This is the inner cover of an oven door. The door is a square steel pan, 369.6 mm across inside its rim, open toward the chamber. A glass pane 268 mm square floats in it on springs, held above and below by metal channels whose inner edges lie 256 mm apart. The cover hides the channels and springs.

All positions are from the door's centre. Four posts tapped M4 stand at x ±146, y ±156. The pane is retained by four screws with 12 mm washers at x ±120, y ±156. These must stay tight when the cover comes off, or the glass falls out.

As the door shuts, a chamber gasket 249 mm square, with 20 mm corners, passes through the cover. The cover carries no load, and people see it whenever the door is open. 500 a year.

With no load to carry, a flat frame of 0.8 mm steel is enough. DC01 is laser cut and powder coated; it has no bends, so it needs no tooling.

The outside is 368.6 mm square, which leaves 0.5 mm to the pan's rim on every side. The opening has to lie between the gasket's 249 mm and the channels' 256 mm. At 254 mm the gasket passes with 2.5 mm to spare per side, and the channels stay hidden. Corners of 14 mm radius clear the gasket's rounder ones.

Two sets of holes keep the glass safe. Four of 5 mm take M4 screws into the cover's own posts. Four of 14 mm pass over the 12 mm washers that retain the pane. The cover therefore lifts away without touching those screws.

The part in build123d (millimetres):

```python
"""Door liner. Has its own posts and clears the stop washers, so that it comes off and leaves the pane held."""

from build123d import *

SIDES = (-1, 1)
WIDTH = 372
DOOR_T, LINER_T, LINER_OPENING = 1.2, 0.8, 254
ROD_X = 120
ROD_Z = 156
RODS = [(a * ROD_X, b * ROD_Z) for b in SIDES for a in SIDES]
POST_X = 146
STOP_HOLE = 14
POSTS = [(a * POST_X, b * ROD_Z) for b in SIDES for a in SIDES]


def disc(d, z0, z1, mode=Mode.ADD, at=((0, 0),)):
    with Locations(*[(x, y, (z0 + z1) / 2) for x, y in at]):
        Cylinder(d / 2, z1 - z0, mode=mode)


def square_ring(outer, outer_r, inner, inner_r):
    with BuildSketch() as ring:
        RectangleRounded(outer, outer, outer_r)
        RectangleRounded(inner, inner, inner_r, mode=Mode.SUBTRACT)
    return ring.sketch


with BuildPart() as liner:
    extrude(square_ring(WIDTH - 2 * DOOR_T - 1, 2, LINER_OPENING, 14), LINER_T)
    disc(5, 0, LINER_T, Mode.SUBTRACT, POSTS)
    disc(STOP_HOLE, 0, LINER_T, Mode.SUBTRACT, RODS)

result = liner.part
```
